A mould carrier slides between two panels in a turning frame, and each panel is the face that one end of the carrier is locked against. The panel stands between two 6.35 mm rings, 59 mm apart; each ring offers one pair of openings for 10 mm tabs, 26.7 mm apart, with a 3.4 mm screw hole between, at the panel's middle. The carrier's end is 114.3 mm wide, with two slotted arms centred 42.85 mm either side of the middle, and slides square to the rings. M4 carriage bolts with 4.3 mm square necks pass through panel and arms to wing nuts that are tightened by hand from the carrier's side, with no tool on the head. Carrier, mould and resin weigh about 3.1 kg and hang in every direction as the frame turns. When slack, the carrier must resist cocking. The yearly number is 200.

Two bolts per panel are enough: 3.1 kg is 30 N, shared by four bolts on the two panels. Their places matter more. One sits at each arm, 23 mm below the middle on one side and 23 mm above it on the other. They are thus 46 mm apart along the slide, and guide the slack carrier at two heights.

The holes are 4.5 mm square. They take the bolts' necks and stop them turning, so the wing nuts need no second tool. About 4 mm of board is left between each hole and the panel's edge.

At 120 mm the panel is a little wider than the carrier's end, so both arms bear on it over their full width. Top and bottom have one tab pair each, with a T-slot for an M3 nut. It is laser-cut from 6.35 mm melamine-faced MDF, whose hard, smooth face the carrier slides on.

The model, in FreeCAD:

```python
"""Saddle panel."""

import FreeCAD as App
import Part
from FreeCAD import Vector

T = 6.35
TAB_W, TAB_PITCH = 10, 26.7
SLOT_DEPTH, NUT_SEAT = 12.7, 6.35
POCKET_W, POCKET_H = 5.8, 2.7
CLEAR = {3: 3.4, 4: 4.5, 6: 6.6, 8: 8.2}
WALL_H = 59
SADDLE_PANEL_W = 120
SADDLE_W = 114.3
ARM_W = 28.6
ARM_X, LOCK_Z = (SADDLE_W - ARM_W) / 2, 23  # bolts this far apart keep the slack carrier from cocking when it is pushed off its middle


def block(width, height, x, y):
    """A board-thick block, centred on x, with its low side at y."""
    return Part.makeBox(width, height, T, Vector(x - width / 2, y, 0))


def tabs(board, edge, turn):
    """Two tabs, and between them the T-slot that traps the nut."""
    apart = TAB_PITCH / 2
    joint = [block(TAB_W, T, x, edge) for x in (-apart, apart)]
    slot = [
        block(CLEAR[3], SLOT_DEPTH, 0, edge - SLOT_DEPTH),
        block(POCKET_W, POCKET_H, 0, edge - NUT_SEAT - POCKET_H),
    ]
    for shape in joint + slot:
        shape.rotate(Vector(0, 0, 0), Vector(0, 0, 1), turn)
    return board.multiFuse(joint).cut(slot)


LOCK_BOLTS = [(ARM_X, -LOCK_Z), (-ARM_X, LOCK_Z)]

panel = block(SADDLE_PANEL_W, WALL_H, 0, -WALL_H / 2)
for turn in (0, 180):
    panel = tabs(panel, WALL_H / 2, turn)

# for the carriage bolts' necks
panel = panel.cut([block(CLEAR[4], CLEAR[4], x, y - CLEAR[4] / 2) for x, y in LOCK_BOLTS])

result = panel.removeSplitter()
Part.show(result)
```
